In a small walking robot, pairs of these clamp a flat bending muscle and its two contacts, and locate them on two guide rods. With the muscle's centre as datum, its bar runs along x, 0.35 mm thick and 3 mm wide. Its fingers, 5.2 mm wide and centred at x = ±6, run off to both sides and must bend freely from the bar's edge. A contact, 15 × 3 × 0.15 mm, lies on each face. Sleeves of 1.5 mm pass through at x = ±6 around the clamping screws, whose 5 mm length spans both jaws, a 0.4 mm squeezed washer and a 1 mm nut. The 1 mm rods run square to the muscle at x = −1.4, y = ±3.5. The next muscle lies 10 mm on. Clamping takes about 10 N, and a knock sends 5.6 N through the stack. The need is 120 a year.

The jaw has two jobs, so it has two parts: a core that runs on the rods and spaces the muscles, and two wings that press the contact.

The core is 5.4 mm wide, which leaves 0.7 mm to the fingers, and 9.4 mm across the rods. It ends 5 mm from the muscle's middle, so stacked jaws give the 10 mm pitch by themselves. A pocket 4 mm deep leaves 0.6 mm walls and a sleeve of resin round each rod. That is ample for 5.6 N.

Up to x = ±6 the wings are exactly as wide as the bar, so there the fingers bend from their roots. Beyond, wings and contacts are rounded and stop at x = ±7.5, while the fingers reach x = ±8.6. So the outer half of each finger is not held up to the bar's edge, and its last 1.1 mm not at all. This misses the need: wings and contacts must both end square at x = ±8.6, the wings notched and the contacts slit where a contact's solder tab turns up. The wings' outer faces lie 1.8 mm from the muscle's middle: two wings, washer and nut then fill the 5 mm screw. A bed 0.15 mm deep lets the contact cross the core.

Resin printing suits 120 small parts without a mould. The rod bores (1.2 mm) and sleeve bores (1.55 mm) are drilled, because they locate everything.

The model, in CadQuery:

```python
"""Muscle jaw."""

import cadquery as cq

SLIP = 0.05                         # of an insulating sleeve in its drilled bore
GUIDE_BORE = 1.2
PLAY = 0.2                          # of the contact across its bed; also the corner radius of the resin round the rods
ROD_X, ROD_Y = -1.4, 3.5
BLOCK_W = 9.4
TIER = 10
MUSCLE_T, BAR_W = 0.35, 3
FINGER_X = 6
CONTACT_T = 0.15
INSULATOR_D = 1.5
INSULATOR_BORE = INSULATOR_D + SLIP
CORE_T, CORE_R, WING_TOP = 5.4, 0.6, 1.8
JAW_WALL, JAW_POCKET_H = 0.6, 4
PAIR = (-1, 1)


def rod_places():
    return [(ROD_X, s * ROD_Y) for s in PAIR]


face, seat = MUSCLE_T / 2, MUSCLE_T / 2 + CONTACT_T

core = (
    cq.Workplane("XY", origin=(0, 0, face))
    .rect(CORE_T, BLOCK_W)
    .extrude(TIER / 2 - face)
    .edges("|Z")
    .fillet(CORE_R)
    .faces(">Z")
    .workplane(origin=(0, 0, 0))
    .pushPoints(rod_places())
    .hole(GUIDE_BORE)
)

# bed of the contact
bed = cq.Workplane("XY", origin=(0, 0, face)).box(
    CORE_T, BAR_W + PLAY, CONTACT_T, centered=(True, True, False)
)

wings = (
    cq.Workplane("XY", origin=(0, 0, seat))
    .slot2D(2 * FINGER_X + BAR_W, BAR_W)
    .extrude(WING_TOP - seat)
    .faces(">Z")
    .workplane(origin=(0, 0, 0))
    .pushPoints([(s * FINGER_X, 0) for s in PAIR])
    .hole(INSULATOR_BORE)
)

# pocket
posts = (
    cq.Workplane("XY", origin=(0, 0, TIER / 2))
    .pushPoints(rod_places())
    .rect(GUIDE_BORE + 2 * JAW_WALL, GUIDE_BORE + 2 * JAW_WALL)
    .extrude(-JAW_POCKET_H)
    .edges("|Z")
    .fillet(PLAY)
)
pocket = (
    cq.Workplane("XY", origin=(0, 0, TIER / 2))
    .rect(CORE_T - 2 * JAW_WALL, BLOCK_W - 2 * JAW_WALL)
    .extrude(-JAW_POCKET_H)
    .cut(posts)
)

result = core.cut(bed).union(wings).cut(pocket)
```
